The intake flap of a flail mower is a 4 mm steel plate, hinged at the back. Its front lip meets stems and stumps first. Eleven of these pieces, 84 mm apart across the flap, keep the lip from being dented or bent.

- Each stands on the flap's flat underside, square to the lip. The lip is 322 mm ahead of the hinge.
- The flap's drive and struts press it down with up to 140 N m about the hinge. If the lip lands on a stump, one piece may take all of it: 435 N at the lip.
- With the flap shut, the knives sweep a 162 mm radius. Their axis is then 50 mm ahead of the hinge and 174 mm below the flap's underside.
- Wet grass, stones and knocks from the front.
- 3,300 a year.

Only the lip needs help. At 110 mm behind it, 435 N bends the flap with 48 N m, and an 84 mm strip of 4 mm plate takes that at 214 MPa by itself, still under the yield of S235. So the rib is 106 mm long and starts 4 mm behind the lip, which leaves a ledge for the weld.

It is deepest, about 31 mm, some 20 mm behind the lip, where the stems strike. There it raises the strip's second moment of area from about 450 to 38,000 mm⁴. It then tapers to 6 mm at the rear. That keeps it far above the knives' circle, and the stiffness ends gradually.

The lower corner has a 14 mm radius, so stems slide past it. At 3,300 a year a flat laser-cut blank with no bend is the cheapest form. It is S235 of 4 mm, the same thickness as the flap, which makes the welding even.

The model, in OpenSCAD:

```openscad
// Flap rib. The origin is on the hinge's axis, 14 mm above the flap's underside; -y points ahead to the lip, z up.

$fn = 96;

PLATE = 4;  // the rib's thickness
FLAP_RISE = 10;
FLAP_L = 322;
FLAP_T = 4;

FLAP_UNDER = -FLAP_RISE - FLAP_T;

function unit(v) = v / norm(v);

// The arc of radius r that rounds corner b between a and c, on a clockwise outline.
function rounded(a, b, c, r) =
    let (
        u = unit(a - b),
        v = unit(c - b),
        half = acos(u * v) / 2,
        centre = b + unit(u + v) * r / sin(half),
        start = atan2(u[1], u[0]) - 90,
        sweep = 180 - 2 * half,
        steps = ceil($fn * sweep / 360)
    )
    [for (i = [0:steps])
        let (t = start - sweep * i / steps)
        centre + r * [cos(t), sin(t)]];

module flap_rib() {
    back = [110 - FLAP_L, FLAP_UNDER - 6];
    toe = [12 - FLAP_L, FLAP_UNDER - 34];
    front = [4 - FLAP_L, FLAP_UNDER - 12];

    rotate([90, 0, 90])
        linear_extrude(height = PLATE, center = true)
            polygon(concat(
                [[4 - FLAP_L, FLAP_UNDER], [110 - FLAP_L, FLAP_UNDER], back],
                rounded(back, toe, front, 14),
                [front]
            ));
}

flap_rib();
```
